This part joins a school microscope's base to its focus slide, nosepiece and head. Millimetres from the optical axis at bench level: y back, z up.

- Stand on the base at z 59, over M5 screws at (±13, 73), (0, 106).
- Guide a 60° dovetail slide, 26 wide at y 66, with a 2 mm gib, between z 59 and 153. Its 10 mm wide rack reaches y 77.
- Hold a 13.95 mm drive sleeve crosswise at y 79.9, z 108.5.
- Carry the stop screw's plate at z 155, with the screw at y 68.
- Seat the nosepiece on a face crossing the axis at z 218.3 and falling 18° rearward.
- Seat the turning head at z 245; its 40 mm ring dovetail reaches down to z 236.5. One thumbscrew frees it.
- Pass a 16 mm beam.
- Stay still under 25 N on the slide and 5 N sideways on the head.
- 20,000 a year, used indoors.

Stillness decides this part. A 5 N push on the head acts 93 mm in front of the column's middle and twists it with 465 N mm. The column is 38 mm wide with side walls of about 4.5 mm, and is closed above the stop plate. Over those 60 mm the head then moves 465 x 60 x 93/(27,000 x 160,000) = 0.0006 mm. Slit open, the section has 3,750 mm⁴ instead of 160,000, and it would move 0.026 mm.

The hollow bends forward at the top, so a steel core can't be drawn out. I cast it in A356 round sand cores and mill the seats.

Only the lower half opens in front, 16 mm wide, for the rack; its twist is to be tested. The guide is 96 mm long, so the slide never leaves it.

The head's bore is 40.4 mm and is widened 2.5 mm toward the thumbscrew. The head slips that way from under two fixed screws and lifts off.

The model, in FreeCAD:

```python
"""Arm."""

import math

import FreeCAD as App
import Part
from FreeCAD import Vector

X = Vector(1, 0, 0)
Y = Vector(0, 1, 0)
Z = Vector(0, 0, 1)
YZ = App.Placement(Vector(0, 0, 0), App.Rotation(Vector(1, 1, 1), 120))  # turns x to y, y to z and z to x
PITCH = {2: 0.4, 2.5: 0.45, 3: 0.5, 4: 0.7, 5: 0.8}
GIB_T = 2
GIB_SCREW = 2.5
FILM = 0.005
PLINTH_Z = 59
ARM_W, ARM_FRONT, ARM_THROAT, ARM_REAR, LEDGE_Z = 19, 58, 75, 112, 155
RING_D, RING_Z, RING_TOP, RING_FLOOR, RING_BORE, LIGHT_D = 54, 229, 245, 236, 40.4, 16
FOCUS_Y = 79.9
FOCUS_Z = 108.5
FOCUS_HALF, FOCUS_WIDE, FOCUS_NARROW, FOCUS_FLANK = 13, 66, ARM_FRONT - 0.2, 60  # half width at the level "wide"
FOCUS_SCREWS = (74, 94, 124, 144)
STOP_T = 3
SHOULDER_Z = 200.5
APEX = 63
TILT = 18
DISC_TOP = -43
CLAMP_Z = 240.5
CLAMP_AT = 170
NOSE = App.Placement(Vector(0, 0, SHOULDER_Z + APEX), App.Rotation(X, -TILT))


def polar(r, angle, z=0):
    return Vector(r * math.cos(math.radians(angle)), r * math.sin(math.radians(angle)), z)


RING_RELIEF = polar(2.5, CLAMP_AT)  # the head slides this far toward its thumbscrew, out from under the two fixed screws


def half_width(level):
    return FOCUS_HALF - abs(level - FOCUS_WIDE) / math.tan(math.radians(FOCUS_FLANK))


def gib_taps():
    """Tapped holes that point at the gib's back."""
    level = (FOCUS_WIDE + FOCUS_NARROW) / 2
    back = half_width(level) + FILM + GIB_T
    return [(Vector(ARM_W, level, z), -X, GIB_SCREW, round(ARM_W - back + 1.5)) for z in FOCUS_SCREWS]


def stop_tap(s):
    way = App.Rotation(Y, s * 7).multVec(-Z)
    return (Vector(s * 15.5, 70, LEDGE_Z + STOP_T) + way * STOP_T, way, 2, 6)


# Tapped holes: place, way, diameter, depth
ARM_TAPS = [(Vector(x, y, PLINTH_Z), Z, 5, 10) for x, y in ((-13, 73), (13, 73), (0, 106))]
STOP_TAPS = [stop_tap(s) for s in (-1, 1)]
DISC_TAPS = [(NOSE.multVec(Vector(x, 7, DISC_TOP)), NOSE.Rotation.multVec(Z), 3, 8) for x in (-13, 13)]
CLAMP_TAPS = [(polar(RING_D / 2, a, CLAMP_Z), polar(-1, a), 4, 8.5) for a in range(CLAMP_AT, CLAMP_AT + 360, 120)]


def neighbours(points):
    return zip(points[-1:] + points[:-1], points, points[1:] + points[:1])


def outline(points, level=0):
    """A wire through corners (u, v) or rounded corners (u, v, radius)."""
    corners = []
    for a, b, c in neighbours(points):
        p = Vector(b[0], b[1], level)
        if len(b) == 3:
            r = b[2]
            back = (Vector(a[0], a[1], level) - p).normalize()
            ahead = (Vector(c[0], c[1], level) - p).normalize()
            half = back.getAngle(ahead) / 2
            reach = r / math.tan(half)
            middle = p + (back + ahead).normalize() * (r / math.sin(half) - r)
            corners.append([p + back * reach, middle, p + ahead * reach])
        else:
            corners.append([p])
    edges = []
    for here, following in zip(corners, corners[1:] + corners[:1]):
        if len(here) == 3:
            edges.append(Part.Arc(*here).toShape())
        edges.append(Part.LineSegment(here[-1], following[0]).toShape())
    return Part.Wire(edges)


def inset(points, g):
    """The corners of an anticlockwise outline with every side moved in by g."""
    moved = []
    for a, b, c in neighbours(points):
        before = Vector(b[0] - a[0], b[1] - a[1], 0).normalize()
        after = Vector(c[0] - b[0], c[1] - b[1], 0).normalize()
        k = g / (1 + before.dot(after))
        corner = (b[0] - (before.y + after.y) * k, b[1] + (before.x + after.x) * k)
        if len(b) == 3:
            corner += (b[2] - math.copysign(g, before.cross(after).z),)
        moved.append(corner)
    return moved


def prism(points, start, end):
    """An outline extruded from start to end."""
    return Part.Face(outline(points, start)).extrude(Vector(0, 0, end - start))


def block(u0, u1, v0, v1, start, end):
    return Part.makeBox(u1 - u0, v1 - v0, end - start, Vector(u0, v0, start))


def revolved(points):
    corners = [Vector(r, 0, z) for r, z in points]
    return Part.Face(Part.makePolygon(corners + corners[:1])).revolve(Vector(0, 0, 0), Z, 360)


def rod(d, start, end, at=Vector(0, 0, 0)):
    """A cylinder along z."""
    return Part.makeCylinder(d / 2, end - start, at + Vector(0, 0, start))


def tap(at, way, d, depth):
    pitch = PITCH[d]
    r, deep = (d - pitch) / 2, depth + 2 * pitch
    tool = revolved([(0, d / 5), (d / 2, d / 5), (d / 2, -depth), (r, -depth), (r, -deep), (0, -deep - 0.6 * r)])
    return tool.transformed(App.Placement(at, App.Rotation(Z, -way)).toMatrix())


def dovetail_groove():
    """Corners (across, level) of the dovetail's groove, which has room for the gib."""
    wide, narrow = half_width(FOCUS_WIDE) + FILM, half_width(FOCUS_NARROW) + FILM
    room = GIB_T + 0.1
    return [(-wide, FOCUS_WIDE), (wide + room, FOCUS_WIDE), (narrow + room, FOCUS_NARROW), (-narrow, FOCUS_NARROW)]


def both_ways(points, half, draft):
    """A side outline (y, z), drafted to both sides from the middle."""
    side = inset(points, half * math.tan(math.radians(draft)))
    wires = [outline(side, -half), outline(points, 0), outline(side, half)]
    return Part.makeLoft(wires, True, True).transformed(YZ.toMatrix())


def side_edges(shape, half):
    """The edges of the two flat sides at x = -half and x = half."""
    return [e for e in shape.Edges if abs(abs(e.CenterOfMass.x) - half) < 1e-4]


def arm_form():
    front, foot, ledge = ARM_FRONT - 1.5, PLINTH_Z - 1.5, LEDGE_Z + 1.5
    ring = revolved([(0, 212), (10, 212.5), (24.5, 225), (25, RING_Z - 0.8), (RING_D / 2, RING_Z), (RING_D / 2, 250), (0, 250)])
    # the corner above the ledge is sharp in the middle and opens with the draft
    arm = both_ways([(front, foot), (ARM_REAR, foot), (ARM_REAR, 219.5, 12), (20, 239), (8, 239), (8, RING_Z + 0.5), (18, RING_Z + 0.5),
                     (ARM_THROAT, 200, 12), (ARM_THROAT, ledge, 0.001), (front, ledge)], ARM_W, 1)
    centres = [(e, e.CenterOfMass) for e in side_edges(arm, ARM_W)]
    arm = arm.makeFillet(2.5, [e for e, c in centres if c.y > 100 or c.z > 225 and c.y > 30 or c.z > 237])
    return arm.fuse(ring).removeSplitter()


def arm_core():
    """The hollow column with the rack's channel"""
    column = prism([(79, 42), (100, 42), (100, 72), (107.5, 80), (107.5, 215.5, 8), (42, 229.5), (42, 222.5), (79, 203.5, 14)], -14.5, 14.5)
    column = column.transformed(YZ.toMatrix())
    column = column.makeFillet(1.5, side_edges(column, 14.5))
    window = prism([(-14.5, 68.5, 1.5), (14.5, 68.5, 1.5), (14.5, 85, 1.5), (-14.5, 85, 1.5)], 74, LEDGE_Z - 8)
    return column.multiFuse([block(-8, 8, 44, 80, 42, LEDGE_Z - 2.5), block(-8, 8, 44, 72, 42, LEDGE_Z + 8), window]).removeSplitter()


part = arm_form().cut(arm_core())
part = part.common(block(-40, 40, -40, 120, PLINTH_Z, RING_TOP))
part = part.cut(block(-20, 20, 50, ARM_FRONT, 50, 160))
part = part.cut(block(-20, 20, 50, ARM_THROAT - 0.2, LEDGE_Z, 160))
part = part.cut(prism(dovetail_groove(), 50, 160))
part = part.cut(block(-30, 30, -20, 42, DISC_TOP - 10, DISC_TOP).transformed(NOSE.toMatrix()))
for bore in (rod(RING_BORE, RING_FLOOR, 250), rod(RING_BORE, RING_FLOOR, 250, RING_RELIEF), rod(LIGHT_D, 200, 250)):
    part = part.cut(bore)
part = part.removeSplitter()

part = part.cut(Part.makeCylinder(7, 2 * ARM_W + 4, Vector(-ARM_W - 2, FOCUS_Y, FOCUS_Z), X))
for hole in ARM_TAPS + STOP_TAPS + gib_taps() + CLAMP_TAPS + DISC_TAPS:
    part = part.cut(tap(*hole))

result = part.removeSplitter()
Part.show(result)
```
